Three supply cores stay live in front of a switched-off main breaker, and this piece insulates them from the earthed plate below and closes the lower part of the cable end, while letting arc gas out but no finger in. The datum is on the plate under the breaker's supply face, x toward the cables, in mm: the breaker is 105 wide, its base is at z = 27 on an earthed bracket, and from z = 35 it has grooves at y = ±17.5 for two upright barriers 2 thick, whose tongues leave at x = 67.5, z = 51.5. The cores, up to 20 across, run at y = 0 and ±35, z = 61. M5 threads lie at x = 34 and 50.5, y = ±68; a hood stands on this piece from y = ±53 to ±78, with its end flap at x = 68. 1,200 a year, indoors.

A trough covers floor, bracket and cable end in one piece. I cut it with a rule die from 2 mm flame-retardant polycarbonate and bend it hot.

The low wall stands against the breaker and shuts off the bracket. It is 34.5 mm high, just under the barriers' grooves at 35. The far wall ends at x = 67.5, half a millimetre from the hood's flap, and is 73 mm high. Three windows 20 mm wide, open at the top, let the cores be laid in from the front, and two 3 mm slits take the barriers' tongues.

Below each core are two vents of 25 x 6 mm: 300 mm² for gas, and too low for a finger.

Wings bring the floor to 156 mm wide, so the hood has a seat and all screws lie outside the live space. Their holes are 6.6 mm for M5, which lets the fitter push the wall up to the breaker before tightening.

The part in build123d (millimetres):

```python
"""Cable saddle. Floor of the bays. Its low wall is pushed against the breaker and shuts off the riser; the cores lie in its high one.

Origin: on the pan, under the breaker's supply face."""

from build123d import *

SHEET, BEND_R = 1.5, 1.5  # defaults of folded(); this part passes its own
RISER_H = 27
MAIN_X = 87
MAIN_L = 165
MAIN_W = 105
PHASE_PITCH = 35
TERMINAL_Z = 24
PHASE_YS = (PHASE_PITCH, 0, -PHASE_PITCH)
MAIN_END = MAIN_X + MAIN_L / 2  # its supply face
SHIELD_L, SHIELD_T, SHIELD_R, SHIELD_PLAY = 67, 2, 2, 0.5
SHIELD_X = MAIN_END + SHIELD_PLAY
SHIELD_W = MAIN_W + 2 * SHIELD_PLAY + SHIELD_T
SHIELD_FOOT = 24
SHIELD_SCREW_PITCH = 136
CORE_WINDOW = 20
CORE_H = RISER_H + TERMINAL_Z + CORE_WINDOW / 2  # of their axes above the pan
SADDLE_L, SADDLE_H = SHIELD_PLAY + SHIELD_L, CORE_H + CORE_WINDOW / 2 + SHIELD_T
SADDLE_WING = 56
SADDLE_SLIT = 3
SADDLE_SCREW_IN = 17
VENT = (25, 6)
SADDLE_VENT_HS = (34, 44)
BARRIER_Z = 8
CLEARANCE = {3: 3.4, 4: 4.5, 5: 5.5, 6: 6.6, 8: 9}
CUT = Mode.SUBTRACT
SIDES = (-1, 1)


def folded(plane, corners, thick=SHEET, radius=BEND_R):
    """Section of a bent strip whose middle runs through the corners; radius is the inside one."""
    path = [Vector(corner) for corner in corners]
    ways = [(b - a).normalized() for a, b in zip(path, path[1:])]
    left, right, rounds = [], [], []
    for point, a, b in zip(path, [ways[0], *ways], [*ways, ways[-1]]):
        mitre = Vector(0, 0, 1).cross(a + b) * (thick / 2 / (1 + a.dot(b)))
        left.append(point + mitre)
        right.append(point - mitre)
        if turn := a.cross(b).Z:
            rounds += [(left[-1], radius + thick * (turn < 0)), (right[-1], radius + thick * (turn > 0))]
    with BuildSketch(plane) as section:
        Polygon(*right, *left[::-1], align=None)
        for corner, size in rounds:
            fillet(section.vertices().sort_by_distance(corner)[0], size)
    return section.sketch


SHIELD_SCREWS = [(SHIELD_X + SHIELD_L / 2, s * SHIELD_SCREW_PITCH / 2) for s in SIDES]
SADDLE_SCREWS = [(MAIN_END + SADDLE_L - SADDLE_SCREW_IN, s * SHIELD_SCREW_PITCH / 2) for s in SIDES]

mid, notch = SHIELD_T / 2, CORE_H - CORE_WINDOW / 2
trough = [(mid, RISER_H + BARRIER_Z - SHIELD_PLAY), (mid, mid), (SADDLE_L - mid, mid), (SADDLE_L - mid, SADDLE_H)]
with BuildPart() as saddle:
    extrude(folded(Plane.XZ, trough, SHIELD_T, SHIELD_R), MAIN_W / 2, both=True)
    with BuildSketch():  # wings for the screws, outside the bays
        with Locations((SADDLE_L / 2, 0)):
            RectangleRounded(SADDLE_WING, SHIELD_W + 2 * SHIELD_FOOT, SHIELD_R)
    extrude(amount=SHIELD_T)
    with BuildSketch(Plane.YZ.offset(SADDLE_L)):
        with Locations([(y, notch) for y in PHASE_YS]):
            RectangleRounded(CORE_WINDOW, SADDLE_H, CORE_WINDOW / 2 - mid, align=(Align.CENTER, Align.MIN))
        with Locations([(s * PHASE_PITCH / 2, notch) for s in SIDES]):
            RectangleRounded(SADDLE_SLIT, SADDLE_H, SHIELD_PLAY, align=(Align.CENTER, Align.MIN))
        with Locations([(y, z) for y in PHASE_YS for z in SADDLE_VENT_HS]):
            RectangleRounded(*VENT, mid)
    extrude(amount=-SHIELD_T, mode=CUT)
    fillet(saddle.edges().filter_by(Axis.X).group_by(Axis.Z)[-1], SHIELD_R)
    with Locations([(x - MAIN_END, y) for x, y in SHIELD_SCREWS + SADDLE_SCREWS]):
        Hole(CLEARANCE[6] / 2)

result = saddle.part
```
